In a gas infrared burner, LPG and air enter a cast iron trough through the middle of its floor and burn on ceramic plaques above. We need a part that turns the stream toward both ends, yet still feeds the middle.

Depths are from the trough's rim, lengths from the inlet's axis.

- Flow: 6.3 m³/h, from a 42 mm bore through a 45 mm inlet. Only the gas jet drives it, so the part must not throttle it.
- Trough: 84 mm wide inside at 42 mm depth; floor at 66.5 mm.
- Support: two posts with M4 threads, 40 mm to each side along the trough, tops at 42 mm.
- Access: from above only. A 14 mm wide rib crosses over the inlet, its underside at 21 mm; the next ribs are centred 137 mm away.
- The iron warms by about 150 K. Rust flakes would block the plaques' 1.4 mm ports.
- Quantity: 5,000 a year.

The stream has to spread sideways without being choked. A plate on the posts stands 24.5 mm above the floor. Around the 45 mm inlet that leaves π x 45 x 24.5 = 3,460 mm², against 1,385 mm² in the 42 mm bore.

The part is stamped from 1 mm stainless 304, which sheds no rust into the ports. It is pierced and blanked, then both long edges are bent up 45 degrees as 8 mm lips.

- **Length, 100 mm:** the gap between two ribs is 137 - 14 = 123 mm. The baffle drops through it and slides under the middle rib.
- **Width, 58 mm over the lips:** about 13 mm stays open at each wall.
- **Twelve 4 mm holes:** they total 151 mm², 11% of the bore, and feed the middle.
- **Two 4.5 mm screw holes:** the sheet outgrows the iron by 80 x 7 x 10⁻⁶ x 150 = 0.08 mm between them, which their play takes up.

The part in build123d (millimetres):

```python
"""Baffle. z = 0 is its underside, which lies on the posts, 42 mm under the trough's rim."""

from build123d import *

POST_X = 40
SCREW_HOLE = 4.5
POSTS = [(-POST_X, 0), (POST_X, 0)]
SHEET, BEND_R = 1, 1
BAFFLE_L, BAFFLE_W, BAFFLE_LIP, BAFFLE_ANGLE = 100, 44, 8, 45
BAFFLE_HOLE, BAFFLE_PITCH = 4, 14  # these feed the middle
BAFFLE_HOLES = [(BAFFLE_PITCH * (i - 1.5), BAFFLE_PITCH * (j - 1)) for i in range(4) for j in range(3)]

with BuildPart() as baffle:
    with BuildSketch(Plane.YZ):
        with BuildLine():
            floor = Line((0, SHEET / 2), (BAFFLE_W / 2, SHEET / 2))
            bend = JernArc(floor @ 1, floor % 1, BEND_R + SHEET / 2, BAFFLE_ANGLE)
            PolarLine(bend @ 1, BAFFLE_LIP, BAFFLE_ANGLE)
        trace(line_width=SHEET)
        mirror(about=Plane.YZ)
    extrude(amount=BAFFLE_L / 2, both=True)
    with Locations(*POSTS):
        Hole(SCREW_HOLE / 2)
    with Locations(*BAFFLE_HOLES):
        Hole(BAFFLE_HOLE / 2)

result = baffle.part
```
